A 215 g motor controller sits on top of a drone's 40 mm arm tube, its middle 51 mm along the tube from its fixing ears, and this piece holds it down from below without a hole in the tube. From the tube's axis, the controller's two ears have their undersides 17 mm up, each with an M3 thread 9 mm deep, 27.5 mm to either side. Along the tube there are 12 mm of ear to bear on. The hold must survive rotor vibration and hard landings at three times its weight, in rain, and the controller must come off with a hand key. The tube is a thin laminate that mustn't be dented. Annual quantity: 1,200.

The tube needs an even squeeze, so the strap follows its lower half at 20 mm radius and then rises straight on both sides to the ears. Screws from below pull it up against the tube.

Seen along the tube it is one flat outline, so I mill it from aluminium 6061-T6 plate to 10 mm width and drill the two holes in a jig. It is then tumbled and anodised. The band is 2.5 mm thick. Three times the controller's weight, 6.3 N at 51 mm from the screws, prises the controller up about its own end, 6 mm behind them. That pulls at the strap with 6.3 x 57 / 6 = 60 N, which is little for this band.

The lugs are 10 mm high, from 6 to 16 mm above the axis, so they don't themselves bend as the screws tighten, and a 2.2 mm fillet joins each to the band. Their tops stop 1 mm short of the controller's ears. That gap makes the screws clamp the tube before metal meets metal. M3 x 20 screws pass the lug and the gap and fill the 9 mm thread. They pull 6.25 mm outside the middle of the band, and from about 460 N each they would bend it for good and tip the lugs. So they are tightened to only 0.15 N m, which gives about 250 N each: 150 MPa of bending in the band, against a yield of 276 MPa, and eight times the 60 N together. Medium thread locker keeps them from working loose in the rotor's vibration, and still lets go to a hand key.

The model, in FreeCAD:

```python
"""Controller strap."""

import math

import FreeCAD as App
import Part
from FreeCAD import Vector

CLEAR = {3: 3.4, 4: 4.5, 5: 5.5}  # clearance holes of the metric screws
TUBE_D = 40
ESC_EAR_Y = 27.5
STRAP_W, STRAP_T, STRAP_LUG = 10, 2.5, (6, 16)

low, high = STRAP_LUG
inner = TUBE_D / 2
outer = inner + STRAP_T
end = ESC_EAR_Y + 4
fillet = 2.2
mid = fillet * (1 - math.sqrt(0.5))


def point(y, z):
    return Vector(-STRAP_W / 2, y, z)


def line(a, b):
    return Part.LineSegment(point(*a), point(*b)).toShape()


def arc(a, b, c):
    return Part.Arc(point(*a), point(*b), point(*c)).toShape()


section = Part.Wire([
    arc((-outer, 0), (0, -outer), (outer, 0)),
    line((outer, 0), (outer, low - fillet)),
    arc((outer, low - fillet), (outer + mid, low - mid), (outer + fillet, low)),
    line((outer + fillet, low), (end, low)),
    line((end, low), (end, high)),
    line((end, high), (inner, high)),
    line((inner, high), (inner, 0)),
    arc((inner, 0), (0, -inner), (-inner, 0)),
    line((-inner, 0), (-inner, high)),
    line((-inner, high), (-end, high)),
    line((-end, high), (-end, low)),
    line((-end, low), (-outer - fillet, low)),
    arc((-outer - fillet, low), (-outer - mid, low - mid), (-outer, low - fillet)),
    line((-outer, low - fillet), (-outer, 0)),
])
strap = Part.Face(section).extrude(Vector(STRAP_W, 0, 0))
for y in (-ESC_EAR_Y, ESC_EAR_Y):
    strap = strap.cut(Part.makeCylinder(CLEAR[3] / 2, high - low, Vector(0, y, low)))

result = strap
Part.show(result)
```
